Inside a controller case, two circuit boards of 220 x 84 mm need a floor of their own above the power parts. Measure x from the case's front, y from its centreline, z from its underside, in mm.

Board screws are M3 at x 52, 157 and 262, y ±9 and ±83; the boards' undersides lie at z 79. Parts below reach z 72.2. The case walls are 197.6 apart inside and end at z 91, with M4 screws from outside at x 25, 145 and 265, z 82.5. The cover starts at z 91.5, its M4 screws at the same x, z 98; its top is at z 108.8 inside. The seam between the two should be backed.

A hand pressing on the cover with 200 N loads this part through the cover screws. Leads from the front rise at x 25 to 28, y −80 to −42, already in place when this part is lowered. 1,500 a year.

The boards, the seam and both rows of side screws can all be served by one U of 1.21 mm galvanised steel, punched and folded with its flanges up.

Its underside lies at z 73, just clear of the parts below. The flanges are 32 mm high, so they run past the seam and close it from inside, from x 18 to 272. Behind the shelf, up to the rear panel's flange at x 378, the seam stays open by 0.5 mm. That is too narrow for a finger, but it isn't backed, so the need is missed there: the flanges, without the floor between them, must run on to x 377. Each flange has six 5.4 mm holes for self-clinching M4 nuts, three for the chassis and three for the cover. Most of the hand's 200 N passes from the upper row to the lower one through the flange. End and top nuts sit 7 mm from the edges, so that pressing them in doesn't bulge the sheet.

The outside width is 197.0 mm, 0.3 mm a side inside the walls. Twelve 4.2 mm holes take 6 mm standoffs for the boards.

At the front a notch 56 mm wide and 18 mm deep is open to the edge, so the shelf comes down past leads that already stand there.

The model, in FreeCAD:

```python
"""Shelf, its underside on z = 0.

SHELF_Z, UPPER_Z and LOWER_Z count from the table, 12 mm below the case's underside.
"""

import FreeCAD as App
import Part
from FreeCAD import Vector

WIDTH = 200
T = 1.21
BEND_R = 1.2
PLAY = 0.3  # a side between nested sheets, for two coats and the scatter of the bends
INNER_W = WIDTH - 2 * (T + PLAY)
CLINCH = {3: 4.2, 4: 5.4}  # holes for self-clinching nuts and standoffs by thread
SIDES = (-1, 1)
SHELF_XS, UPPER_Z, LOWER_Z = (25, 145, 265), 110, 94.5
COVER_SCREWS = [(x, UPPER_Z) for x in SHELF_XS]
SHELF_SCREWS = [(x, LOWER_Z) for x in SHELF_XS]


def corners(centre, a, b):
    """A pattern of four holes."""
    return [(centre[0] + i * a / 2, centre[1] + j * b / 2) for i in SIDES for j in SIDES]


PANEL_T = 2.28
SHELF_X, SHELF_L, SHELF_Z, SHELF_H = 18, 254, 85, 32
SHELF_NUTS = SHELF_SCREWS + COVER_SCREWS
NOTCH_Y = -56
NOTCH_W = 56
NOTCH_DEPTH = 18
DECK_HOLES = corners((0, 0), 210, 74) + [(0, -37), (0, 37)]
CONTROL_PLACE, AMPLIFIER_PLACE = [(157, side * 46) for side in SIDES]


def shifted(centre, points):
    x, y = centre
    return [(x + u, y + v) for u, v in points]


DECK_POSTS = shifted(CONTROL_PLACE, DECK_HOLES) + shifted(AMPLIFIER_PLACE, DECK_HOLES)


def rounded_block(start, length, width, height, z, r):
    """A block along x, its two long bottom edges rounded."""
    block = Part.makeBox(length, width, height, Vector(start, -width / 2, z))
    edges = [
        e for e in block.Edges
        if abs(e.CenterOfMass.z - z) < 1e-6 and abs(abs(e.CenterOfMass.y) - width / 2) < 1e-6
    ]
    return block.makeFillet(r, edges)


def channel(start, length, width, height, t=T):
    """Sheet bent to a U along x, its underside on z = 0."""
    outer = rounded_block(start, length, width, height, 0, BEND_R + t)
    inner = rounded_block(start, length, width - 2 * t, height, t, BEND_R)
    return outer.cut(inner)


shelf = channel(SHELF_X, SHELF_L, INNER_W, SHELF_H)

# each nut hole runs across both legs
cutters = [
    Part.makeCylinder(CLINCH[4] / 2, WIDTH, Vector(x, -WIDTH / 2, z - SHELF_Z), Vector(0, 1, 0))
    for x, z in SHELF_NUTS
]
cutters += [Part.makeCylinder(CLINCH[3] / 2, 3 * T, Vector(x, y, -T)) for x, y in DECK_POSTS]
cutters.append(
    Part.makeBox(
        2 * NOTCH_DEPTH, NOTCH_W, 2 * PANEL_T,
        Vector(SHELF_X - NOTCH_DEPTH, NOTCH_Y - NOTCH_W / 2, -PANEL_T),
    )
)

result = shelf.cut(cutters).removeSplitter()
Part.show(result)
```
